- Holds a robot arm's cable bundle still beside a turning joint, so that twist does not pass along it.
- Two per arm: 800 a year.
- The bundle lies in a rubber liner, 28 mm wide, 31.5 high and 12 long, with top corners of radius 5. The liner is to be squeezed by 1 mm in height.
- Seat: a flat pad, 58 × 16 mm, with two M3 threads 44 mm apart, centred under the liner.
- A plastic cover lies 32.5 mm above the pad.
- Dry, but with some condensation.
- A fitter must be able to put it over a finished bundle.

To go over a finished bundle, the clamp must be an open bridge that the seat closes. A steel strip formed into a saddle does that in one piece: DC01, 1.21 mm thick and 12 mm wide, laser cut, bent over a mandrel and zinc plated against condensation.

Inside it is 28 mm wide and 30.5 mm high. Screwing it down presses the 31.5 mm liner by the millimetre asked for. The top comes to 31.7 mm, 0.8 mm under the cover, which leaves no room for a screw on top.

The top corners have an inside radius of 5 mm to match the liner. The feet turn out with a radius of 1.2 mm, about the sheet's thickness, so a flat remains for the screw heads. Each foot ends 27 mm from the middle, within the pad, and has a 3.4 mm hole.

CAD program (CadQuery, mm):

```python
"""Harness clamp. A bridge that squeezes its rubber liner on the bundle, so that each joint twists only its own length."""

import math
import cadquery as cq

CLEARANCE = {3: 3.4, 4: 4.5, 5: 5.5, 6: 6.6, 10: 11}
CLAMP_SHEET = 1.21
CLAMP_WIDE = 28
CLAMP_HIGH = 30.5
CLAMP_LONG = 12
CLAMP_SCREWS = 44


def about(centre, spots):
    return [(centre[0] + x, centre[1] + y) for x, y in spots]


def clamp_screws(centre):
    return about(centre, [(-CLAMP_SCREWS / 2, 0), (CLAMP_SCREWS / 2, 0)])


CLAMP_BEND, CLAMP_CROWN, CLAMP_FOOT = 1.2, 5, CLAMP_SCREWS / 2 + 5

t, half = CLAMP_SHEET, CLAMP_WIDE / 2
profile = [
    (-CLAMP_FOOT, 0),
    (-half, 0),
    (-half, CLAMP_HIGH),
    (half, CLAMP_HIGH),
    (half, 0),
    (CLAMP_FOOT, 0),
    (CLAMP_FOOT, t),
    (half + t, t),
    (half + t, CLAMP_HIGH + t),
    (-half - t, CLAMP_HIGH + t),
    (-half - t, t),
    (-CLAMP_FOOT, t),
]
clamp = cq.Workplane("XZ").polyline(profile).close().extrude(CLAMP_LONG / 2, both=True)
for x, z, radius in ((half, CLAMP_HIGH, CLAMP_CROWN), (half + t, CLAMP_HIGH + t, CLAMP_CROWN + t), (half + t, t, CLAMP_BEND), (half, 0, CLAMP_BEND + t)):
    clamp = (
        clamp.edges("|Y")
        .filter(lambda e: math.dist((abs(e.Center().x), e.Center().z), (x, z)) < 0.01)
        .fillet(radius)
    )

screws = (
    cq.Workplane("XY")
    .pushPoints(clamp_screws((0, 0)))
    .circle(CLEARANCE[3] / 2)
    .extrude(2 * t, both=True)
)

result = clamp.cut(screws)
```
